The visible face of a wall switch, among brushed-metal door fittings, is wiped with a damp cloth and touched daily. It is bonded to a plastic frame 86 × 86 mm with 5 mm corners and 2.6 mm thick; together they may stand 4 mm off the wall. Four collars, 12.5 mm across, pass through it at x = ±14.5, y = ±13.5 mm from the centre. Behind it each collar has a hexagon, 14 mm across flats, level with the cover's back, which must stay out of sight. An earthing spring presses on its back with 3.4 N near (−29, 6) and needs a conducting surface. The factory makes 100,000 a year.

Stainless 304 needs no coating, so it stands up to wiping and gives the earthing spring bare metal. The frame leaves 1.4 mm of the allowed edge; I use 0.91 mm sheet, for 3.51 mm in all.

Keeping the piece flat lets one compound die pierce and blank it, and a belt can brush the whole face with an upright grain. Corners of 5 mm match the frame. The front edge is rounded by 0.4 mm for the hand.

The holes are 13 mm. That leaves 0.25 mm round each collar, so the cover drops on without scraping, and it still covers the hexagon by 0.5 mm at its flats.

The model, in CadQuery:

```python
"""Cover."""

import cadquery as cq

PLATE, PLATE_R, PITCH_X, PITCH_Y = 86, 5, 29, 27
COVER_T = 0.91
COVER_EDGE = 0.4
COVER_HOLE = 13

result = (
    cq.Workplane("XY")
    .rect(PLATE, PLATE)
    .extrude(COVER_T)
    .edges("|Z")
    .fillet(PLATE_R)
    .faces(">Z")
    .edges()
    .fillet(COVER_EDGE)
    .faces(">Z")
    .workplane(origin=(0, 0, COVER_T))
    .rarray(PITCH_X, PITCH_Y, 2, 2)
    .hole(COVER_HOLE)
)
```
